- Middle shell of a small servo motor. It holds the stator against its torque and leads its heat away.
- Datum: the front face.
- Front flange: spigot Ø43.96 × 8 with an O-ring; four M3 screws at ±22, ±12 mm, entering 8.5 mm.
- Stator: Ø44.08, from 15 to 63 mm; its resin, Ø41.5, ends at 70 mm. A nose 3 mm wide at 45°, reaching radius 21.8 mm, sets its angle.
- End shield: spigot Ø41.98, from 95 to 100 mm, with a 3 mm pin at the same angle and radius.
- Rear housing: meets this piece at 100 mm, sealed by an O-ring 46 × 1; four M3 screws at ±21.25, ±15.75 mm, entering 8 mm.
- Four M5 × 16 screws hold the flange to the machine, on Ø63 at 45°. Their Ø8.5 heads lie against the flange's back and go in beside this shell.
- Torque 2.4 Nm at peak; shell up to 100 °C; IP64.
- 120 a year.

The stator is shrunk in. Its 0.08 mm of interference must survive heat: from 20 to 100 °C aluminium outgrows steel by about 44 × 11.6 × 10⁻⁶ × 80 = 0.04 mm, so half is left. 6061-T6 conducts the heat out.

Stator seat, Ø44, and rear register, Ø42, are bored in one chucking, which lines up both ends of the motor. The step between them stops the stator at 63 mm. One broached keyway, 3.1 mm wide, takes both the stator's nose and the end shield's pin.

Outside, the shell is 51 mm square with corners turned to Ø61, and to Ø57.5 along the waist. The M5 heads reach in to radius 27.25 mm, inside the waist's 28.75, so each corner has a Ø12.7 flute. A 4 mm wall remains under it. The rear face has a groove 0.75 mm deep for the O-ring.

CAD program (build123d, mm):

```python
"""Stator housing."""

from collections import namedtuple
from math import hypot, radians, tan
from build123d import *

Tap = namedtuple("Tap", "d pitch depth drilled")  # a tapped hole: thread, its pitch, its depth, the depth of the tap drill
EDGE = 0.5  # broken edges and lead-ins
FACE_RING_D, FACE_CORD, FACE_GLAND_W, FACE_GLAND_DEPTH = 46, 1, 1.4, 0.75  # the O-ring between the housings: squeezed 25%, filled 75%
FLANGE_T = 7
BODY_W, BODY_D, WAIST_D = 51, 61, 57.5
STATOR_HOUSING_L, WAIST_L, WAIST_BLEND = 100, 79, 7.5
SCOOP_D, SCOOP_FLOOR_D, SCOOP_L, SCOOP_RAMP = 12.7, 52, 19, 11.5  # room for the M5 screws that hold the flange to the machine
SEAM = 0.3
STATOR_D = 44
STACK_AT = 22
STACK_L = 48
REGISTER_D = 42  # behind the stator's shoulder
CLOCK_ANGLE = 45
CLOCK_W = 3
CLOCK_R = 21.8
CLOCK_PLAY = 0.1
FLANGE_SCREWS = (44, 24)  # pitch across, pitch up
TIE_SCREWS = (42.5, 31.5)
FLANGE_TAP = Tap(3, 0.5, 10, 12)
TIE_TAP = Tap(3, 0.5, 9.5, 11.5)


def corners(across, up):
    return [(sx * across / 2, sy * up / 2) for sx, sy in ((1, 1), (-1, 1), (-1, -1), (1, -1))]


def chamfered(points):
    """(d, z) points; a third number breaks that corner by so much."""
    out = []
    for i, (d, z, *edge) in enumerate(points):
        for d2, z2, *_ in (points[i - 1], points[(i + 1) % len(points)]) if edge else ():
            share = edge[0] / hypot((d2 - d) / 2, z2 - z)
            out.append((d + (d2 - d) * share, z + (z2 - z) * share))
        out += [] if edge else [(d, z)]
    return out


def half_section(points):
    """The sketch of a turned piece about Z, through (d, z) points."""
    with BuildSketch(Plane.XZ) as section:
        with BuildLine():
            Polyline([(d / 2, z) for d, z in chamfered(points)], close=True)
        make_face()
    return section.sketch


def ring(bore, outside, z0, z1, edge=0):
    """The half section of a plain ring."""
    return half_section([(d, z, edge) if edge else (d, z) for d, z in ((bore, z0), (outside, z0), (outside, z1), (bore, z1))])


def drill_point(d):
    return d / 2 / tan(radians(59))


def tapped_hole(tap, flat=False):
    """A blind tapped hole that runs down from z = 0, to a drill's point or a flat floor."""
    core = tap.d - tap.pitch
    point = 0 if flat else drill_point(core)
    with BuildPart() as hole:
        revolve(half_section([(0, 0), (tap.d, 0), (tap.d, -tap.depth), (core, -tap.depth), (core, -tap.drilled), (0, -tap.drilled - point)]), Axis.Z)
    return hole.part


STATOR_SHOULDER = STACK_AT + STACK_L - FLANGE_T
FACE_GLAND_D = FACE_RING_D + FACE_CORD
SCOOP_PATH = [((SCOOP_FLOOR_D + SCOOP_D) / 2, 0), ((SCOOP_FLOOR_D + SCOOP_D) / 2, SCOOP_L), ((WAIST_D + SCOOP_D) / 2, SCOOP_L + SCOOP_RAMP)]  # radius, z


def scoop():
    """The flute in one corner: straight, then ramping out."""
    start, knee, end = (Vector(r, 0, z) for r, z in SCOOP_PATH)
    with BuildPart() as flute:
        for a, b in ((start, knee), (knee, end + (end - knee) * 0.2)):
            with BuildSketch(Plane(a, x_dir=(0, 1, 0), z_dir=b - a)):
                Circle(SCOOP_D / 2)
            extrude(amount=(b - a).length)
        with Locations(knee):
            Sphere(SCOOP_D / 2 - 0.005)
    return flute.part


length = STATOR_HOUSING_L
with BuildPart() as housing:
    with BuildSketch(Plane.XZ):
        with BuildLine():
            Polyline((BODY_D / 2, WAIST_L + WAIST_BLEND), (BODY_D / 2, length), (0, length), (0, 0), (WAIST_D / 2, 0), (WAIST_D / 2, WAIST_L))
            TangentArc((WAIST_D / 2, WAIST_L), (BODY_D / 2, WAIST_L + WAIST_BLEND), tangent=(0, 1))
        make_face()
    revolve(axis=Axis.Z)
    Box(BODY_W, BODY_W, length, align=(Align.CENTER, Align.CENTER, Align.MIN), mode=Mode.INTERSECT)
    chamfer(housing.faces().sort_by(Axis.Z)[-1].edges(), SEAM)
    with PolarLocations(0, 4, start_angle=45):
        add(scoop(), mode=Mode.SUBTRACT)
    revolve(half_section([(0, 0), (STATOR_D + 2 * EDGE, 0), (STATOR_D, EDGE), (STATOR_D, STATOR_SHOULDER), (REGISTER_D, STATOR_SHOULDER),
                          (REGISTER_D, length - EDGE), (REGISTER_D + 2 * EDGE, length), (0, length)]), Axis.Z, mode=Mode.SUBTRACT)
    with Locations(Rot(Z=CLOCK_ANGLE)):
        Box(CLOCK_R + CLOCK_PLAY, CLOCK_W + CLOCK_PLAY, length, align=(Align.MIN, Align.CENTER, Align.MIN), mode=Mode.SUBTRACT)
    revolve(ring(FACE_GLAND_D - FACE_GLAND_W, FACE_GLAND_D + FACE_GLAND_W, length - FACE_GLAND_DEPTH, length), Axis.Z, mode=Mode.SUBTRACT)
    with Locations(Plane.XY.reverse()):
        with Locations(corners(*FLANGE_SCREWS)):
            add(tapped_hole(FLANGE_TAP), mode=Mode.SUBTRACT)
    with Locations([(x, y, length) for x, y in corners(*TIE_SCREWS)]):
        add(tapped_hole(TIE_TAP), mode=Mode.SUBTRACT)

result = housing.part
```
